- Some arms of a spraying drone carry no nozzle. On those, the openings under the motor mount have to be closed.
- Datum: the motor's axis; x runs outward along the arm, y across it.
- Mount: two flat lugs side by side, 22 mm wide together, with a 2 mm slit between them. They end at x = 38.
- Openings: 16 mm holes at x = -14 and x = 17, both on the centre line.
- M4 threads in the lugs at x = -42 and x = 31, y = ±6.
- No load beyond spray, grit and rotor vibration.
- It comes off if a nozzle is fitted later.
- 800 a year.

Nothing here needs depth, so the part is a flat plate. I laser cut it from 2 mm 5052-H32 sheet and anodise it against the chemicals.

At 89 x 36 mm with 6 mm corners it covers both 16 mm openings and the slit between them. Its ends lie 8 mm beyond the screw centres.

Four 4.5 mm holes match the M4 threads. Two screws enter each lug, so the plate is held on both sides of the slit and cannot rattle on one. Undoing them leaves the mount ready for a nozzle.

There is no gasket. The plate keeps out spray and grit but does not seal the arm against standing water.

CAD program (FreeCAD, mm):

```python
"""Blanking plate."""

import FreeCAD as App
import Part
from FreeCAD import Vector

CLEAR = {3: 3.4, 4: 4.5, 5: 5.5, 6: 6.6, 8: 9}
MOUNT_UNDER = -38
SHOE_SCREWS = [(x, y) for x in (-42, 31) for y in (-6, 6)]
SHEET = 2


def oblong(u0, u1, v0, v1, start, end, radius):
    """A block from start to end in z, with its upright edges rounded."""
    block = Part.makeBox(u1 - u0, v1 - v0, end - start, Vector(u0, v0, start))
    upright = [e for e in block.Edges if e.BoundBox.ZLength > (end - start) / 2]
    return block.makeFillet(radius, upright)


def drill(shape, places, d, top, depth):
    """Drills through holes down from top."""
    lead = 0.5
    bores = [Part.makeCylinder(d / 2, depth + 2 * lead, Vector(x, y, top + lead), Vector(0, 0, -1)) for x, y in places]
    return shape.cut(bores)


plate = oblong(-50, 39, -18, 18, MOUNT_UNDER - SHEET, MOUNT_UNDER, 6)
plate = drill(plate, SHOE_SCREWS, CLEAR[4], MOUNT_UNDER, SHEET)

result = plate
Part.show(result)
```
